Two small belt drives turn the wrist of our welding robot, and all four of their pulleys should be the same part.

- The belt is HTD with 5 mm pitch, 9 mm wide. Both ends of each drive have 18 teeth.
- The shafts are 8 mm across, with a flat 3.5 mm from the centre.
- There are 14 mm of room along the shaft, under a cover.
- The pulleys of one drive may face opposite ways.

Torque peaks at about 0.7 N m and reverses constantly. The belt must not wander off, and a fitter has to slip it on from the side once both pulleys are on their shafts. That makes 1,200 pulleys a year.

Eighteen teeth of 5 mm give a pitch diameter of 28.6 mm, so 0.7 N m pulls the belt with about 49 N. Aluminium 6061 carries that easily and keeps the inertia low. The blank is turned from bar, and the tooth gaps are milled with a round-ended form 3.175 mm wide.

There is a rim at one end only, 31 mm across and 1.3 mm thick. The cutter can run out at the open end, and the belt slips on there. With the two pulleys of a drive facing opposite ways, their rims hold the belt from both sides. The remaining 10.7 mm of tooth suits a 9 mm belt, and the whole is 12 mm wide.

An M3 set screw bears on the shaft's flat. It goes in through a tooth gap, and the metal below the gap is deep enough for a screw 8 mm long to end just under the belt's teeth.

The model, in CadQuery:

```python
"""Pulley."""

import cadquery as cq

PULLEY_TEETH = 18
PULLEY_D = 27.5
PULLEY_W = 12
SPINDLE_D = 8

PULLEY_RIM = 1.3
PULLEY_GROOVE, PULLEY_ROOT = 3.175, PULLEY_D / 2 - 2.2

body = (
    cq.Workplane("XY")
    .circle(31 / 2)
    .extrude(PULLEY_RIM)
    .faces(">Z")
    .edges()
    .chamfer(0.3)
    .union(cq.Workplane("XY").circle(PULLEY_D / 2).extrude(PULLEY_W))
    .cut(cq.Workplane("XY").circle((SPINDLE_D + 0.03) / 2).extrude(PULLEY_W))
    .faces("<Z or >Z")
    .edges()
    .chamfer(0.3)
)

grooves = (
    cq.Workplane("XY", origin=(0, 0, PULLEY_RIM))
    .polarArray(PULLEY_ROOT + 4, 0, 360, PULLEY_TEETH)
    .slot2D(8, PULLEY_GROOVE)
    .extrude(PULLEY_W - PULLEY_RIM)
)

# tapped through into the bore
screw_hole = cq.Workplane("YZ", origin=(0, 0, 6)).circle(3 / 2).extrude(PULLEY_D / 2)

result = body.cut(grooves).cut(screw_hole)
```
